The legs of a toy robot must swing in opposite directions. Each leg has a ball near the pelvis's middle, and this part joins the two so that one goes up as the other goes down.
- It pivots on a 5.6 mm ABS stub, between a shoulder and a washer that are 2.85 mm apart and 7 mm across.
- The balls are of acetal, 4.8 mm across, 6.3 mm to the left and right of the pivot, level with it at rest and central in that gap.
- Each moves 1.8 mm up and down on a straight line, and about 0.2 mm along the pivot's axis.
- Play here lets the torso rock, so keep it small, but it must run free without grease or adjusting.
- Worst load: 50 N from each ball, both in the same direction.
- It goes on from the front, after the balls are in place.
- 100,000 a year.

The balls move on straight lines while the part turns, so their distance from the pivot grows from 6.3 to 6.6 mm. Round sockets would jam. Each ball therefore gets a slot, open at the outer end, in a flat plate.

Acetal runs dry on the ABS stub, and moulding gives the fits without any finishing. On the balls, which are acetal too, it wears faster and may squeak, and the wear adds to the play. There it rubs slowly, over less than 2 mm at each swing, but whether the play stays small must still be shown by a life test. If it doesn't, mould this part in PBT, which runs well on acetal. The plate is 2.6 thick, which leaves 0.25 between shoulder and washer. The bore is 5.7 and the slots are 4.9 wide, 0.1 of play at each.

The outline is 17.2 wide and 12.6 high at the pivot and tapers outward, so each prong is 2.8 deep where the ball bears and deeper toward its root. With 50 N on a prong, bending at its root stays near 12 MPa. The thinnest place is between bore and slot, 0.95 mm and only 0.65 at the chamfers. The ball pushes on one prong and the stub holds the opposite half of the plate, so the ball's 50 N crosses this place: 21 MPa over its 2.4 mm². Even if bending doubles that, it stays below the 65 MPa or so at which acetal yields.

The bore is chamfered at both ends, so it goes on either way round.

CAD program (build123d, mm):

```python
"""Rocker. Its two forks hold the legs' balls, so one leg goes back as the other goes forward. It is drawn lying flat: the pivot runs along z, and the robot's up is y."""

from build123d import *

CLOSE = 0.1  # running play in the linkage that keeps the torso upright
LEAD_IN = 0.3  # at the mouth of each bore
CRANK_X = 6.3
ROCKER_THICK = 2.6
ROCKER_BOSS = 5.6
ROCKER_OUTLINE = [(3.5, -6.3), (8.6, -4.4), (8.6, 4.4), (3.5, 6.3)]  # right half
BALL_D = 4.8


def both(half):
    """An outline from its right half, given from the bottom up."""
    return half + [(-a, s) for a, s in half[::-1] if a]


def rims(part, d):
    """The edges of a part's bores of this diameter, from the lowest up."""
    return part.edges().filter_by(GeomType.CIRCLE).filter_by(lambda edge: abs(2 * edge.radius - d) < 0.001).sort_by(Axis.Z)


with BuildPart() as rocker:
    with BuildSketch() as outline:
        Polygon(*both(ROCKER_OUTLINE), align=None)
        fillet(outline.vertices(), 0.8)
        Circle((ROCKER_BOSS + CLOSE) / 2, mode=Mode.SUBTRACT)
        with Locations((CRANK_X + 2, 0), (-CRANK_X - 2, 0)):
            SlotCenterToCenter(4.1, BALL_D + CLOSE, mode=Mode.SUBTRACT)
    extrude(amount=ROCKER_THICK / 2, both=True)
    chamfer(rims(rocker, ROCKER_BOSS + CLOSE), LEAD_IN)

result = rocker.part
```
